- Keeps a toy robot's right foot parallel to its torso as the leg swings ±8°.
- Datum: ankle axis, leg's mid-plane; "inward" is towards the other leg.
- Lower bearing: 2.1 mm cross bore, 8 ahead of the ankle, in a gear case whose side is 9.4 inward; its mouth flares.
- Upper bearing: 2.25 mm bore, 8 ahead and 78.5 up; mouth 9.6 inward, 12 deep.
- In the way: the gear case up to 9 mm; a motor from 6 to 31 up, 20.1 wide, its front 4.4 ahead. The foot's wall is 13.5 inward.
- From 41 up it must pass the hollow knee: 3.8 to either side of the mid-plane, no more than 5.7 ahead, and in front of a 7.5 mm sleeve centred 1.8 behind and 50.3 up.
- Load: 0.45 N·m on the foot over 8 mm, 56 N either way.
- 60,000 a year.

The two bearings are in line, but gear case and knee stand between them, so the link must be cranked. It runs up beside the gear case, 10.7 mm inward, then crosses to 2 mm for the knee. There it moves back to 3.8 mm ahead of the ankle's plane, which leaves about 0.9 mm to the sleeve and to the tongue's front edge. Above the knee it returns to 8 mm.

A crank bends under a straight load. The wire lies up to 8.6 mm off the line between the bores' mouths: 56 × 8.6 / 0.785 mm³ = 610 MPa. That is far beyond any plastic, but hard-drawn stainless spring wire of 2 mm bears it and springs back.

Both ends are the wire itself, turned square to enter the bores, so no pins are needed. The upper end reaches 7.4 mm into its bore. All six bends have the same 4 mm radius, twice the wire's diameter, for one bending tool.

The part in build123d (millimetres):

```python
"""Right leg link, drawn as the left one and mirrored.

Heights count from the floor, 15.5 below the ankle axis. Ahead is -y; inward is -x as drawn, +x once mirrored.
"""

from functools import cache
from build123d import *

HIP_Z, ANKLE_Z = 94, 15.5
LINK_Y = -8
LINK_D = 2
LINK_BEND = 4
LINK_PATH = [(3, LINK_Y, ANKLE_Z), (-10.7, LINK_Y, ANKLE_Z), (-10.7, -6.5, 46.5), (-2, -3.8, 54), (-2, -3.8, 72), (-2, LINK_Y, 84), (-2, LINK_Y, HIP_Z), (-17, LINK_Y, HIP_Z)]


@cache
def make_left_leg_link():
    with BuildPart() as link:
        with BuildLine() as path:
            FilletPolyline(*LINK_PATH, radius=LINK_BEND)
        with BuildSketch(Plane(LINK_PATH[0], z_dir=(-1, 0, 0))):
            Circle(LINK_D / 2)
        sweep(path=path.line)
    return link.part


piece = make_left_leg_link()

with BuildPart() as other:
    add(piece.mirror(Plane.YZ))

result = other.part
```
